- Front plate of a revolving twelve-dart drum in a toy launcher. It is also the drum's front bearing.
- Datum: the drum's axis, with z = 0 on the plate's front and +z toward the muzzle.
- Drum body, behind z = −2: twelve tubes, 13.0 mm outside at the plate with 9.75 mm chambers, on a 50 mm circle. Inside them it is hollow, 36 mm across. The plate is cemented on, and must line up with the chambers.
- Axle: fixed 3 mm steel pin.
- A fixed lug stands at z = 1.9 in the middle and takes the drum's forward thrust.
- Below, a fixed saddle of 32.5 mm radius surrounds the plate's rim.
- Darts: foam, 9 mm, pushed in from the front by children.
- Turns in steps of 30°; 100,000 a year.

Loading is what children do most, so each hole is a funnel. It is 10.6 mm at the front and tapers by 5° a side to about 10.25, still wider than the chamber, so foam never catches on a step on its way out. On its way in it would catch on a sharp-edged chamber, whose rim stands 0.25 mm inside the hole's edge all round, and up to 0.5 mm on one side with the pegs' play. So the drum's designer is asked for a 0.6 mm chamfer at the chambers' mouths. It opens them to 10.95 mm, which is past the hole's edge even then, and leaves about 1 mm of the tubes' ends for the cement.

The plate is 64 mm across and 2 mm thick, which leaves 0.5 mm to the saddle.

The middle is a cup, 8 mm deep, that sinks into the hollow drum, with a boss standing in it. Together they give a bore 11.3 mm long. The boss ends at z = 1.7, so only this small face can rub on the lug, with 0.2 mm of play.

Three pegs on the back, 2.6 mm thick, drop into the valleys between neighbouring tubes and line up the holes while the cement sets.

ABS bonds well with solvent cement, and the piece is injection moulded without side cores.

CAD program (FreeCAD, mm):

```python
"""Drum face."""

import math
import FreeCAD as App
import Part
from FreeCAD import Vector

WALL = 1.6
DRAFT = 1
DEEP_DRAFT = 0.55       # ribs, posts and bores
COVE = WALL / 2         # radius of the inside corners between walls
PLAY = 0.2              # running fit of a moulded bore
PIN_D = 3
LEAD_IN = 0.3
DRUM_D = 64
DARTS = 12
DART_CIRCLE = 25
FACE_T = 2
RECESS_D = 26
RECESS_DEPTH = 8
DART_D = 9
DRUM_NOSE = 1.7


def polar(r, angle):
    return r * math.cos(math.radians(angle)), r * math.sin(math.radians(angle))


def prism(d, z0, z1, draft=DRAFT, at=(0, 0)):
    """The disc extruded from z0 to z1, narrowing toward z1 by the draft."""
    height = abs(z1 - z0)
    base = Vector(at[0], at[1], z0)
    way = Vector(0, 0, 1 if z1 > z0 else -1)
    if draft == 0:
        return Part.makeCylinder(d / 2, height, base, way)
    return Part.makeCone(d / 2, d / 2 - height * math.tan(math.radians(draft)), height, base, way)


def coved(room, mouth, radius=COVE):
    """A room that is to be cut out of a piece, with its sharp corners rounded but for the rim at the height mouth."""
    sharp = [e for e in room.Edges if isinstance(e.Curve, Part.Circle) and abs(e.CenterOfMass.z - mouth) > 0.01]
    return room.makeFillet(radius, sharp)


def bores(points, d, mouth, floor):
    """Deep holes, d across at the mouth, that narrow with their core pins."""
    return [prism(d, mouth, floor, DEEP_DRAFT, p) for p in points]


def lead_ins(points, d, mouth, way, size=LEAD_IN):
    """Countersinks holes that go in from mouth along way."""
    return [prism(d + 2 * size, mouth, mouth + way * (size + 0.05), 45, p) for p in points]


BORES = [360 * k / DARTS for k in range(DARTS)]

face = prism(DRUM_D, -FACE_T, 0)
face = face.fuse(prism(RECESS_D + 3, -FACE_T, -RECESS_DEPTH - WALL))
face = face.fuse([prism(2.6, -FACE_T, -FACE_T - 1.6, 0, polar(DART_CIRCLE + 3.9, a + 180 / DARTS)) for a in BORES[::4]])
face = face.removeSplitter()
face = face.makeFillet(COVE, [e for e in face.Edges
                              if abs(e.CenterOfMass.z + FACE_T) < 0.01
                              and abs(e.Length - math.pi * (RECESS_D + 3)) < 0.01])
face = face.cut(coved(prism(RECESS_D, 0, -RECESS_DEPTH), 0))
face = face.cut([prism(DART_D + 1.6, 0, -FACE_T, 5, polar(DART_CIRCLE, a)) for a in BORES])
face = face.fuse(prism(6.2, -RECESS_DEPTH, DRUM_NOSE, DEEP_DRAFT)).removeSplitter()
face = face.cut(bores([(0, 0)], PIN_D + PLAY + 0.2, -RECESS_DEPTH - WALL, DRUM_NOSE))
face = face.cut(lead_ins([(0, 0)], PIN_D + PLAY + 0.2, -RECESS_DEPTH - WALL, 1, 0.6))

result = face.removeSplitter()
Part.show(result)
```
